Foam blocks 26 mm thick are screwed to the underside of an underwater robot's chassis plate at eight points, which makes 320 fixings a year. Each uses an M5 button-head screw, tightened to about 3 kN into a thread in the plate. The foam would crush under that, so a part is needed that takes the load past it and still holds the block.

The foam has a 9 mm hole, opened to 15 mm for the last 2 mm at the outer face. The screw's head is 9.5 mm across. Under a ship's bottom the robot hangs upside down, and the foam then pulls away from the plate with up to 10 N per fixing. Salt water throughout.

Metal has to reach from the screw's head to the plate, so this is a sleeve exactly as long as the foam is thick, 26 mm. Once its end meets the plate, more torque squeezes only the sleeve.

The bore is 5.5 mm for the M5 screw and the body 8.8 mm, 0.2 mm less than the hole in the foam. A 0.5 mm chamfer narrows the end on the plate to π/4 × (7.8² - 5.5²) = 24 mm², so 3 kN gives 125 MPa there, less than half the yield of 6061-T6.

A flange, 14 mm across and 2 mm thick, fills the step in the foam and holds the block. It bears on about 90 mm², so a 10 N pull presses the foam with only 0.1 MPa.

The part is round with one step, so it is turned from bar, drilled and parted off in one setting, then faced to length and anodised.

The part in CadQuery (millimetres):

```python
"""Keel sleeve."""

import cadquery as cq

CLEAR = {3: 3.4, 4: 4.5, 5: 5.5, 6: 6.6, 8: 9}
EDGE = 0.5
CHASSIS_Z = 40
KEEL_T = 28
SKID_T = 2
KEEL_LOW = CHASSIS_Z - KEEL_T + SKID_T
SLEEVE_HOLE = 9
SLEEVE_SEAT = 15
SLEEVE_HEAD = 2

length = CHASSIS_Z - KEEL_LOW

r, head = SLEEVE_HOLE / 2 - 0.1, SLEEVE_SEAT / 2 - 0.5

result = (
    cq.Workplane("XZ")
    .polyline(
        [
            (CLEAR[5] / 2, 0),
            (r - EDGE, 0),
            (r, EDGE),
            (r, length - SLEEVE_HEAD),
            (head, length - SLEEVE_HEAD),
            (head, length - EDGE),
            (head - EDGE, length),
            (CLEAR[5] / 2, length),
        ]
    )
    .close()
    .revolve(360, (0, 0, 0), (0, 1, 0))
)
```
